This is the front skin of an indoor delivery robot, 200 a year. Its outer surface is given: up to 540 mm wide, bulging to 249 mm ahead of the body's centre, and widest at the centre. Heights are from the floor. It fills the space between a skirt ending at 163.5 mm, a rim starting at 650 mm, and side panels whose front edges lie 106 mm ahead of the centre. It surrounds a face bezel, 366 × 168 mm with round ends, centred at 474 mm. It also surrounds a sensor panel that runs from 581 mm to the top, 310 mm wide there, with 42 mm lower corners. Four blocks behind it, two a side at 322 and 636 mm, each locate on it by two 2.2 mm pips, 13 mm apart, which reach 0.7 mm beyond the middle of the block's curved face. Trolleys knock it, and people pull at it with up to 100 N.

A skin this large, at 200 a year, suits vacuum forming: one tool gives the curves, and a router cuts the rest. I use ABS with a formed wall of 3 mm, which takes knocks and bonds well to the blocks. The sheet starts at 6 mm. It stretches to some 1.7 times its area over a tool 141 mm deep with closed ends, which leaves about 3.5 mm on average, but less on the sides, where the blocks sit. The first shells must be measured at the blocks, where 3 mm has to remain.

The rear edge stops 108 mm ahead of the centre. The body is still widening there, so the shell comes off its tool forward with no undercut. That edge leaves a 2 mm seam to the side panels. The bottom edge is at 166.5 mm, for a 3 mm seam over the skirt, and the top edge is at 649 mm, 1 mm under the rim.

The face opening is 0.3 mm larger than the bezel all round, and the sensor opening 0.5 mm, so both can be set in by hand. The sensor opening runs out through the top edge, as its panel does. For the blocks there are eight dimples, 2.5 mm across and about 0.9 mm deep. They fix each block's place while its glue sets and leave over 2 mm of wall, so nothing shows outside.

The model, in CadQuery:

```python
"""Front shell."""

import math
import cadquery as cq

ROWS = [(26, 168, 156, 158, 0, 3.7, 3.6), (35, 217, 204, 207, 0, 3.7, 4.0), (62, 243, 226, 230, 0, 3.7, 4.2),
        (107, 259, 239, 243, 0, 3.6, 4.3), (171, 267, 246, 248, 0, 3.6, 4.3), (260, 270, 248, 250, 0, 3.6, 4.3),
        (380, 270, 249, 251, 0, 3.6, 4.3), (499, 270, 249, 251, 0, 3.6, 4.3), (593, 265, 244, 249, 0, 3.6, 4.4),
        (650, 259, 239, 245, 0, 3.6, 4.4), (683, 249, 226, 240, 3, 3.5, 4.5), (704, 229, 196, 223, 15, 3.3, 4.5),
        (718, 201, 143, 201, 28, 3.0, 4.4), (726, 153, 74, 172, 40, 2.8, 4.0), (728, 75, -5, 120, 52, 2.5, 3.1)]
WALL = 3
SEAM = 2
OVAL_GAP = 0.3
SENSOR_GAP = 0.5
FRONT_BOTTOM = 166.5
SHELL_TOP = 649
FRONT_SEAM = -107
OVAL = (366, 168)
OVAL_Z = 474
SENSOR_HALF = 155
SENSOR_BOTTOM = 581
DECK_Z, FRAME_Z, DECK_T = 311, 644, 3
DECK_TOP = DECK_Z + DECK_T
BLOCK_H = 16
DIMPLE_D, DIMPLE_DEPTH, DIMPLE_PITCH = 2.5, 0.8, 13  # drilled inside the shells for the two pips of each block
BLOCK_FACE = {"Deck block": -0.3, "Corner block": 10}
X, Y, Z = cq.Vector(1, 0, 0), cq.Vector(0, 1, 0), cq.Vector(0, 0, 1)


def slab(x, y, z):
    """A box between two values on each axis."""
    size = [abs(b - a) for a, b in (x, y, z)]
    return cq.Workplane("XY").box(*size, centered=False).translate((min(x), min(y), min(z)))


def grown(size, by):
    return (size[0] + 2 * by, size[1] + 2 * by)


def row(u):
    """The body's section at u, on a cubic B-spline over the control rows."""
    net = [[2 * a - b for a, b in zip(*ROWS[:2])], *ROWS, [2 * b - a for a, b in zip(*ROWS[-2:])]]
    k = min(max(int(u), 0), len(ROWS) - 2)
    t = u - k
    weights = ((1 - t) ** 3, 3 * t ** 3 - 6 * t * t + 4, -3 * t ** 3 + 3 * t * t + 3 * t + 1, t ** 3)
    return [sum(w * v for w, v in zip(weights, column)) / 6 for column in zip(*net[k:k + 4])]


def squircle(across, along, n):
    """1 on the section's outline; front and back are more bowed than the sides."""
    return abs(across) ** (1.1 + 0.45 * n) + abs(along) ** n


def root(rising, low, high):
    for _ in range(36):
        middle = (low + high) / 2
        low, high = (low, middle) if rising(middle) > 0 else (middle, high)
    return low


def level(z):
    return root(lambda u: row(u)[0] - z, 0, len(ROWS) - 1)


def spot(u, turn):
    z, half, front, rear, widest, n_front, n_rear = row(u)
    c, s = math.cos(turn), math.sin(turn)
    reach, n = (rear - widest, n_rear) if s > 0 else (front + widest, n_front)
    q = root(lambda q: squircle(q * c, q * s, n) - 1, 0.9, 1.5)
    return cq.Vector(half * q * c, widest + reach * q * s, z)


def outside(p):
    _, half, front, rear, widest, n_front, n_rear = row(level(p.z))
    reach, n = (rear - widest, n_rear) if p.y > widest else (front + widest, n_front)
    return squircle(p.x / half, (p.y - widest) / reach, n) - 1


def on_skin(start, way):
    """Where a line from inside meets the skin, and the outward normal there."""
    start = cq.Vector(start)
    p = start + way * root(lambda t: outside(start + way * t), 0, 300)
    return p, cq.Vector(*(outside(p + e * 0.05) - outside(p - e * 0.05) for e in (X, Y, Z))).normalized()


TURNS = [math.pi * k / 16 for k in range(32)]


def hoop(points):
    """A smooth closed section through evenly spread points."""
    heading = ((points[1] - points[-1]) * 8 - points[2] + points[-2]) * (1 / 12)
    edge = cq.Edge.makeSpline([*points, points[0]], tangents=[heading, heading],
                              parameters=list(range(len(points) + 1)), scale=False)
    return cq.Wire.assembleEdges([edge])


def skin(inset=0):
    """The whole body as one solid, or the room that lies inset inside it."""
    last, sections = 2 * (len(ROWS) - 1), []
    for k in range(last + 1):
        u, points = k / 2, []
        for t in TURNS:
            normal = (spot(u, t + 0.01) - spot(u, t - 0.01)).cross(spot(u + 0.01, t) - spot(u - 0.01, t)).normalized()
            p = spot(u, t) - normal * inset
            points.append(cq.Vector(p.x, p.y, {0: ROWS[0][0] + inset, last: ROWS[-1][0] - inset}.get(k, p.z)))
        sections.append(hoop(points))
    return cq.Solid.makeLoft(sections)


def block_place(x, y, z):
    """A fixing block against the inside of the shell; an x or y of +-1 names the side."""
    way = X * x if abs(x) == 1 else Y * y
    p, normal = on_skin((x, y, z), way)
    out = cq.Vector(normal.x, normal.y, 0).normalized()
    return cq.Location(cq.Plane(p - out * ((WALL + 0.09) / normal.dot(out)), xDir=out * -1, normal=Z))


ON_DECK = DECK_TOP + BLOCK_H / 2
UNDER_FRAME = FRAME_Z - BLOCK_H / 2
BLOCKS = [b for s in (-1, 1) for b in (("Deck block", s, -180, ON_DECK), ("Corner block", s, -150, UNDER_FRAME))]


def block_face(kind):
    """The middle of a block's face, with z out through the shell."""
    return cq.Location((0, 0, 0), (0, 1, 0), BLOCK_FACE[kind] - 90)


def dimples():
    return [block_place(*place) * block_face(kind) * cq.Location((0, y, 0))
            for kind, *place in BLOCKS for y in (-DIMPLE_PITCH / 2, DIMPLE_PITCH / 2)]


def oval(gap=0):
    return cq.Workplane("XZ").center(0, OVAL_Z).slot2D(*grown(OVAL, gap)).extrude(300)


def sensor_outline(gap=0):
    top, low = SENSOR_HALF + gap + 2, SENSOR_HALF + gap - 7
    return (
        cq.Workplane("XZ")
        .polyline([(-low, SENSOR_BOTTOM - gap), (low, SENSOR_BOTTOM - gap), (top, SHELL_TOP + 20), (-top, SHELL_TOP + 20)])
        .close()
        .extrude(300)
        .edges("|Y").edges("<Z")
        .fillet(42 + gap)
    )


part = (
    slab((-300, 300), (-300, FRONT_SEAM - SEAM / 2), (FRONT_BOTTOM, SHELL_TOP))
    .cut(oval(OVAL_GAP))
    .cut(sensor_outline(SENSOR_GAP))
    .intersect(cq.Workplane(obj=skin()))
    .cut(cq.Workplane(obj=skin(WALL)))
)
for dimple in dimples():
    part = part.cut(cq.Workplane(cq.Plane(dimple)).cylinder(2 * DIMPLE_DEPTH, DIMPLE_D / 2))

result = part
```
